In a robot vacuum cleaner the blower stands in a soft rubber cup, and the inlet duct is screwed down above it. This seal closes the joint between them and lets the duct hold the blower down without passing on its hum. Heights are from the blower's flat top, which is 56 mm across. A lip of 32 mm outside diameter rises 2 mm round its 29 mm mouth. The duct's flat underside lies at 3.4 mm, about 42 mm wide there, with a 29 mm hole on the same axis. Suction reaches 4000 Pa. Dusty air has been filtered before it gets here. One is used per robot, 100,000 a year.

A soft ring suits both jobs: it seals, and it presses on the blower without a hard path for vibration. I cut it from 5 mm foam with a steel-rule die, since a flat ring needs no mould.

In the 3.4 gap the foam is squeezed by 1.6, or 32%. That leaves it some squeeze when the rubber cup settles or the duct sits a little high.

The inside diameter is 32, so the ring drops over the blower's lip. The lip centres it and keeps suction from drawing it into the mouth. The outside is 42.4, which uses the full width of the duct's underside.

At full suction the blower is drawn up toward the duct with 4000 Pa × 804 mm² = 3.2 N. Over the ring's 608 mm² that adds about 5 kPa.

The model, in build123d:

```python
"""Blower seal."""

from build123d import *

BLOWER_SEAL_T = 5


def outline(*corners):
    """A polygon; a third number rounds that corner."""
    with BuildSketch() as sketch:
        Polygon(*[corner[:2] for corner in corners], align=None)
        for x, y, radius in [corner for corner in corners if len(corner) > 2 and corner[2]]:
            fillet(sketch.vertices().sort_by_distance((x, y, 0))[0], radius)
    return sketch.sketch


def spin(*corners, mode=Mode.ADD):
    """Revolves an outline in (r, z) about z."""
    add(revolve(Plane.XZ * outline(*corners), Axis.Z, mode=Mode.PRIVATE), mode=mode)


with BuildPart() as part:
    spin((16, 0), (21.2, 0), (21.2, BLOWER_SEAL_T), (16, BLOWER_SEAL_T))

result = part.part
```
